- Covers a ring of screws where a robot's upper arm meets its shoulder, and keeps dust, drinks and fingers out of the heads.
- Seat: an aluminium cylinder, 146 mm across and 12 mm long, starting at the joint line with the housing.
- Fourteen M4 countersunk heads lie in it, 5.2 mm from the joint line, in sinks 9.4 mm wide.
- The housing's neck on the other side of the joint line is 148 mm across.
- Nothing turns here. The band must come off by hand, without tools, and go back on after service.
- Some grease and cleaning fluid.
- 300 a year.

A whole rubber ring needs no fastener: it is stretched over the arm and grips by itself. NBR stands the grease, and compression moulding suits a plain ring at 300 a year.

The sinks reach from 0.5 to 9.9 mm from the joint line. A width of 11 mm covers them with about 1 mm to spare and stays on the 12 mm seat.

The bore is moulded at 142.8 mm for a seat of 146 mm. That stretch of 2.2 % holds the band, yet hands can still roll it back.

Fitted, it is 151.6 mm outside and 2.8 mm thick over the screws, so it also takes knocks before the neck does. For that it is moulded 148.5 mm outside; that wall of 2.85 mm thins to 2.8 mm on the seat. Moulded at the fitted 151.6 mm, the wall would be 4.4 mm and the band about 154.7 mm outside on its seat, 3 mm too much. The edge at the joint line has a chamfer of 0.5 mm. The edge toward the arm has 1.2 mm, so that sleeves and cables slide over it.

The part in build123d (millimetres):

```python
"""Large tube band."""

import math
from dataclasses import dataclass
from build123d import *

PILOT_PLAY = 0.02
STRETCH = 0.022
BORED_WALL = 4
SLIDE_T = 1.5
BAND_T = 1.5
BAND_PROUD = 0.3
BAND_LIP = 1
BAND_BEAD_W = 1.5
FLANGE_GROOVE_W = 1.5
BRIM_CORD = 1.5
BEARING_W = 7
SEAL_W = 4
LIP = 1.5
CARRIER_LIP = 1.2
WASHER_T = 0.5
PRESSURE_T = 1
KEY_DEEP = 0.75
STAR_T = 2
WAVE_RISE = 0.9
PRELOAD_H = 0.7
MAGNET_H = 6
COIL_INSET = 3
COIL_ROOM = 1.5
BOARD_T = 1.6
LINE_PITCH = 0.08
DISC_T = 0.5
ENCODER_WALL = 2
ENCODER_BRIM_T = 1
ENCODER_LEDGE = 0.8
OPTICAL_H = 1
OPTICAL_GAP = 1
MAGNETIC_H = 2.7
MAGNETIC_GAP = 0.8
HEAT_SCREWS = [(0, -5), (0, 5)]
SOLENOID_SCREWS = [(6.8, -8), (6.8, 8)]
SOLENOID_AT = 118
BRAKE_SOCKET_AT = 163
MOTOR_SOCKET_AT = -115
RISER_AT = -165
RUN_WAY = {"centre": -38, "port": 135}
RUN_SOCKETS = {"power": ("XT30", 8.5), "signal": ("ZE4", 15.5)}


@dataclass
class SnapRing:
    """The section of a ring without lugs, DIN 9925 for shafts and DIN 9926 for bores, and its groove."""
    t: float; width: float; deep: float

    def __post_init__(s):
        s.groove = s.t + 0.1
        s.length = s.groove + 3 * s.deep  # with the shoulder behind the groove


LIGHT_RING, HEAVY_RING = SnapRing(1.2, 1.75, 0.3), SnapRing(1.5, 2.3, 0.4)


@dataclass(eq=False)
class Size:
    """One joint size. Z runs along the axis from the output face to the cap, +X out of the side port."""
    name: str
    r: float; neck_r: float; port_z: float; port_x: float  # barrel and side port
    crown_z: float; cap_round: float; slant: float; well_d: float  # cap
    spigot_r: float; spigot_wall: float; spigot_h: float; skirt_h: float; dowel_d: float  # coupling
    ring_m: int; ring_n: int; ring_z: float  # its ring of screws
    gear: int; gear_d: int; pitch_r: float; spline_r: float; race_r: float  # strain wave gear
    web_z: float; spline_z: float; race_z: float; brim_z: float; seat_z: float
    gear_m: int; out_r: float; out_n: int; out_len: int; fix_r: float; fix_n: int; fix_len: int
    hub_d: int; hub_seal_d: int; flange_o_ring: int; brim_o_ring: int  # its seals
    axle_d: int; axle_bore: int; bearing: int; bearing_d: int; seal_d: int; nose_ring: SnapRing  # axle
    tube_d: int; tube_wall: float; tube_end_d: float; tube_bearing: str; tube_bearing_d: float; lines: int  # cable tube and encoder disc
    stator_d: int; stator_bore: int; core_z: float; core_h: int; coil_h: float  # motor
    pocket_z: float; pot_z: float; carrier_z: float
    post_r: float; post_angles: tuple; board_post: int; cap_post: int; brake_r: float; riser_r: float; socket_r: float
    wave_n: int; wave_t: float; wave_travel: float; wave_force: int  # the brake's nested wave washers
    preload_free: float  # free height of the front bearing's wave washer
    plug: str; rated: int; peak: int; speed: int; motor_nm: tuple; amps: tuple; lead_d: float; gear_g: tuple; motor_g: int

    def __post_init__(s):
        s.floor_z, s.mouth_z = s.spigot_h + 0.3, s.skirt_h + 0.6
        s.band_z = s.mouth_z + BAND_LIP + BAND_BEAD_W
        s.rebate_r = s.r + BAND_PROUD - BAND_T
        s.skirt_r = s.rebate_r - SLIDE_T
        s.gear_r, s.bored_r = s.gear_d / 2, s.r - BORED_WALL
        s.web_r = s.gear_r - 0.6
        s.web_fillet = round(s.skirt_r - s.web_r - 0.4, 1)
        s.groove_r, s.recess_r = (s.flange_o_ring + FLANGE_GROOVE_W) / 2, s.brim_o_ring / 2 + BRIM_CORD
        s.neck_bore_r = s.spigot_r - s.spigot_wall
        s.dowel_r = s.spigot_r - s.spigot_wall / 2
        s.pilot_r = s.pitch_r + 0.7
        s.nose_d, s.middle_d = s.axle_d - 2, s.axle_d + 3
        s.nose_flats, s.nose_r = s.nose_d - 1, s.nose_d / 2 + 0.005  # k5
        s.cam_z, s.cam_top = s.web_z + 2, s.spline_z + 1
        s.nose_z = s.cam_z - s.nose_ring.length
        s.hub_seal_z, s.tube_seat_z = s.web_z + 1, s.nose_z - 0.5
        s.bearing_z = s.seat_z + 1
        s.preload_z = s.bearing_z - PRELOAD_H
        s.seal_z = s.preload_z - SEAL_W
        s.boss_z, s.boss_top = s.seal_z - LIP, s.bearing_z + BEARING_W
        s.bulkhead_z, s.bulkhead_top = s.seat_z + 2, s.seat_z + 6
        s.coil_room_bore, s.coil_room_d = s.stator_bore + 2 * (COIL_INSET - COIL_ROOM), s.stator_d - 2 * (COIL_INSET - COIL_ROOM)
        s.rear_z = s.carrier_z - CARRIER_LIP - BEARING_W
        s.pilot_z, s.carrier_low = s.pot_z - 1.5, s.rear_z - HEAVY_RING.length
        s.clutch_z = s.carrier_z + 0.5
        s.key_z, s.key_flats = s.clutch_z - 0.3, s.axle_d - 2 * KEY_DEEP
        s.star_z = s.clutch_z + PRESSURE_T + WASHER_T
        s.wave_z = s.star_z + STAR_T + WASHER_T + PRESSURE_T
        s.lock_z = s.wave_z + s.wave_n * s.wave_t + WAVE_RISE
        s.thread_z, s.journal_r = s.lock_z - 1, s.axle_d / 2 + 0.005  # k5
        s.board_z, s.board_r = s.carrier_z + s.board_post, s.r - 5
        s.board_top = s.board_z + BOARD_T
        s.optical_r = s.lines * LINE_PITCH / math.tau
        s.disc_z, s.disc_r = s.board_z - OPTICAL_H - OPTICAL_GAP - DISC_T, math.ceil(s.optical_r + 1)
        s.encoder_z, s.encoder_r, s.encoder_seat_r = s.disc_z - ENCODER_BRIM_T, s.nose_d / 2 + ENCODER_WALL, (s.nose_d - PILOT_PLAY) / 2
        s.thread_top, s.axle_top = s.encoder_z - 0.2, s.board_z + 0.8
        s.tube_bearing_z, s.magnet_z = s.axle_top + ENCODER_LEDGE, s.board_top + MAGNETIC_H + MAGNETIC_GAP
        s.tube_top, s.tube_bore = s.magnet_z + MAGNET_H, s.tube_d - 2 * s.tube_wall
        s.magnetic_r, s.magnet_r = s.encoder_r + 3.75, s.encoder_r + 5
        s.boss_under = s.board_top + s.cap_post
        s.rim_z = s.port_z + s.neck_r + 1.5 - s.r * math.tan(math.radians(s.slant))
        s.drop_x = s.r - 8
        s.fix_deep = s.fix_len - (s.seat_z - s.race_z)
        s.posts = [polar(s.post_r, a) for a in s.post_angles]
        s.ring_angles = spaced(s.ring_n, 0.5)
        s.out_holes = [polar(s.out_r, a) for a in spaced(s.out_n, 0.5)]
        s.fix_holes = [polar(s.fix_r, a) for a in spaced(s.fix_n, 0.5)]
        s.riser, s.lead_hole = polar(s.riser_r, RISER_AT), round(3 * s.lead_d + 0.5)
        s.solenoid = Rot(0, 0, SOLENOID_AT) * Pos(s.brake_r, 0, s.carrier_z)
        s.solenoid_holes = [tuple((s.solenoid * Pos(*p)).position)[:2] for p in SOLENOID_SCREWS]
        s.cooled, s.bridge = s.amps[0] > 10, Rot(0, 0, MOTOR_SOCKET_AT) * Pos(s.socket_r, 0, s.carrier_z)
        s.heat_holes = [tuple((s.bridge * Pos(*p)).position)[:2] for p in HEAT_SCREWS if s.cooled]
        anchor_r = max(s.magnet_r + 3, s.disc_r + 2)
        s.anchors = {run: Pos(x, 0, s.board_top) * Rot(0, 0, RUN_WAY[run]) * Pos(along, 0) for run, x, along in (("centre", 0, anchor_r), ("port", s.drop_x, 12))}
        s.sockets = {f"{run} {lead}": (kind, anchor * Pos(along, 0) * Rot(0, 0, 90)) for run, anchor in s.anchors.items() for lead, (kind, along) in RUN_SOCKETS.items()}
        for name, kind, angle, r in (("motor", s.plug, MOTOR_SOCKET_AT, s.socket_r), ("brake", "PH", BRAKE_SOCKET_AT, s.brake_r + 6)):
            s.sockets[name] = kind, Rot(0, 0, angle) * Pos(r, 0, s.board_top) * Rot(0, 0, 90)


def polar(r, angle):
    return r * math.cos(math.radians(angle)), r * math.sin(math.radians(angle))


def spaced(count, start=0.0):
    return [360 * (k + start) / count for k in range(count)]


LARGE = Size("Large", r=75, neck_r=74, port_z=89.3, port_x=86, crown_z=173, cap_round=10, slant=17, well_d=10,
             spigot_r=66, spigot_wall=7, spigot_h=9, skirt_h=10.3, dowel_d=4, ring_m=4, ring_n=14, ring_z=5.2,
             gear=32, gear_d=142, pitch_r=40.5, spline_r=56, race_r=57, web_z=16, spline_z=30, race_z=32, brim_z=54, seat_z=58,
             gear_m=5, out_r=50, out_n=16, out_len=30, fix_r=66, fix_n=12, fix_len=35,
             hub_d=35, hub_seal_d=42, flange_o_ring=83, brim_o_ring=118,
             axle_d=30, axle_bore=22, bearing=6806, bearing_d=42, seal_d=37, nose_ring=HEAVY_RING,
             tube_d=18, tube_wall=1.5, tube_end_d=17, tube_bearing="6703", tube_bearing_d=23, lines=1920,
             stator_d=100, stator_bore=62, core_z=72, core_h=28, coil_h=6, pocket_z=74, pot_z=108, carrier_z=113,
             post_r=65.5, post_angles=(30, 90, 150, 210, 270, 330), board_post=18, cap_post=30, brake_r=33, riser_r=41.5, socket_r=46,
             wave_n=4, wave_t=0.5, wave_travel=2, wave_force=145, preload_free=2.5,
             plug="MR60", rated=260, peak=370, speed=120, motor_nm=(3.5, 4.9), amps=(18.5, 26), lead_d=2.8, gear_g=(240, 470, 390, 890, 850), motor_g=1270)
MEDIUM = Size("Medium", r=59, neck_r=57, port_z=69.5, port_x=70, crown_z=136.5, cap_round=8.5, slant=19, well_d=9,
              spigot_r=50, spigot_wall=7, spigot_h=9, skirt_h=10.3, dowel_d=4, ring_m=4, ring_n=10, ring_z=5.2,
              gear=25, gear_d=110, pitch_r=32, spline_r=43, race_r=44, web_z=14.5, spline_z=25.5, race_z=28, brim_z=43, seat_z=46,
              gear_m=4, out_r=37.5, out_n=16, out_len=25, fix_r=51, fix_n=12, fix_len=25,
              hub_d=28, hub_seal_d=35, flange_o_ring=66, brim_o_ring=92,
             axle_d=25, axle_bore=18, bearing=6805, bearing_d=37, seal_d=32, nose_ring=LIGHT_RING,
             tube_d=16, tube_wall=1.5, tube_end_d=15, tube_bearing="6702", tube_bearing_d=21, lines=1380,
              stator_d=82, stator_bore=50, core_z=57.5, core_h=20, coil_h=4.5, pocket_z=60, pot_z=84, carrier_z=89,
              post_r=49.5, post_angles=(45, 135, 225, 315), board_post=18, cap_post=17, brake_r=26, riser_r=33.5, socket_r=38,
              wave_n=3, wave_t=0.4, wave_travel=1.7, wave_force=102, preload_free=1.9,
              plug="MR60", rated=120, peak=170, speed=180, motor_nm=(1.6, 2.25), amps=(13, 18), lead_d=2.2, gear_g=(115, 200, 180, 370, 345), motor_g=620)
UPPER_D = 108
FORE_D = 86
TUBE_BAND_W = 11
FLARE_R = {LARGE: 73, MEDIUM: UPPER_D / 2}


class Round(float):
    """A square corner's radius, in place of its chamfer."""


def broken(corners):
    """An outline whose corners (r, z, c) are cut back by c."""
    out = []
    for before, corner, after in zip(corners[-1:] + corners[:-1], corners, corners[1:] + corners[:1]):
        if len(corner) == 2:
            out.append(corner)
            continue
        for other in (before, after):
            part = corner[2] / math.dist(corner[:2], other[:2])
            out.append(tuple(c + (o - c) * part for c, o in zip(corner[:2], other)))
    return out


def section(corners):
    """A half section about Z, to revolve."""
    rounds = [c for c in corners if isinstance(c[-1], Round)]
    with BuildSketch(Plane.XZ) as sketch:
        with BuildLine():
            Polyline(broken([c[:2] if c in rounds else c for c in corners]), close=True)
        make_face()
        for r, z, radius in rounds:
            fillet(sketch.vertices().sort_by_distance((r, z))[0], radius)
    return sketch.sketch


def tube_band_outline(s):
    """Drawn as moulded. On its seat the band reaches out to s.r + 0.8, and its wall is thinner by half the stretch."""
    seat_r = FLARE_R.get(s, FORE_D / 2)
    inside, wall = round(seat_r * (1 - STRETCH), 1), (s.r + 0.8 - seat_r) * (1 + STRETCH / 2)
    outside = round(2 * (inside + wall), 1) / 2
    return [(inside, 0), (outside, 0, 0.5), (outside, TUBE_BAND_W, 1.2), (inside, TUBE_BAND_W)]


corners = tube_band_outline(LARGE)

with BuildPart() as part:
    revolve(section(corners), Axis.Z)

result = part.part
```
